- Six per crawler, 1,200 a year: each holds the glass of one headlamp on a sewer inspection machine.
- Datum: the lamp body's front face, depth inward.
- Body: anodised aluminium with an M18 x 0.75 thread, 3.75 mm deep.
- Glass: 17 mm across, 1.5 mm thick. Its front must end at depth 3.0, where the 1 mm sealing cord behind it is squeezed to 0.75 mm. No metal stop sets this depth.
- Lens behind the glass: 14.6 mm across, its front at depth 4.5, against the glass; wide beam, 120 degrees; don't cover it.
- Gas at 1 bar inside, or 10 m of water outside.
- Nothing may stand proud of the front face, where debris would catch it. The glass gets scratched, so it has to be replaceable.

Since no metal stops the glass, the ring's own height sets the seal. It is 3 mm high, so the fitter screws it in until it is flush, and the cord then has its 25 percent squeeze. Nothing stands proud, unless the lens is too high: its 5 mm fill the room from its seat to the glass, and a higher one would stop the ring short of flush. It must be measured before it goes in, and be 5 mm at most.

Seen from straight ahead, the 15.6 mm bore clears the lens by 0.5 mm all round and still overlaps the glass by 0.7 mm. It does shade the edge of the beam: light at 60 degrees moves 6.2 mm sideways through glass and ring, and the bore's wall catches about half of it. A wider bore would win little back; only a glass nearer the front, and so another lamp body, would. At 1 bar the gas pushes on the 17 mm glass with 227 mm² x 0.1 = 23 N, little for four turns of fine thread. A coarser pitch would leave fewer turns and less wall.

Two slots in line, 1 mm wide and 0.5 mm deep, take a flat spanner. The crawler's rings all go in with medium threadlocker, and here that must change: all round the thread, at some 8 N/mm² on 165 mm², it holds about 12 N m, and the slots' flanks yield under 3 N m, so the glass couldn't be replaced. One small drop of low-strength grade holds the ring and still lets go when a glass is changed: with at most half that strength, on a third of the thread, it takes up to 2 N m.

6061-T6, anodised like the body, avoids a second metal in the wet thread. The ring is turned, threaded and parted off in one chucking, and then slotted.

CAD program (OpenSCAD, mm):

```openscad
// Lamp ring. Its origin lies on the front of the glass, at depth 3; z points outward,
// and z = 3 is flush with the lamp body's front face.

$fn = 96;
eps = 0.01;

LAMP_RING = [15.6, 18, 3];  // inside diameter, outside diameter, height
RING_SLOT = [1, 0.5];       // width, depth

// Revolves a closed outline of [diameter, z] about the z axis.
module turned(outline) {
    rotate_extrude()
        polygon([for (p = outline) [p[0] / 2, p[1]]]);
}

// Screwed in flush with threadlocker, which squeezes the seal under the glass by a quarter.
module retaining_ring(inside, outside, height) {
    difference() {
        turned([[inside, 0], [outside - 0.4, 0], [outside, 0.2], [outside, height], [inside, height]]);

        // slots for the spanner
        translate([-outside / 2 - eps, -RING_SLOT[0] / 2, height - RING_SLOT[1]])
            cube([outside + 2 * eps, RING_SLOT[0], RING_SLOT[1] + eps]);
    }
}

retaining_ring(LAMP_RING[0], LAMP_RING[1], LAMP_RING[2]);
```
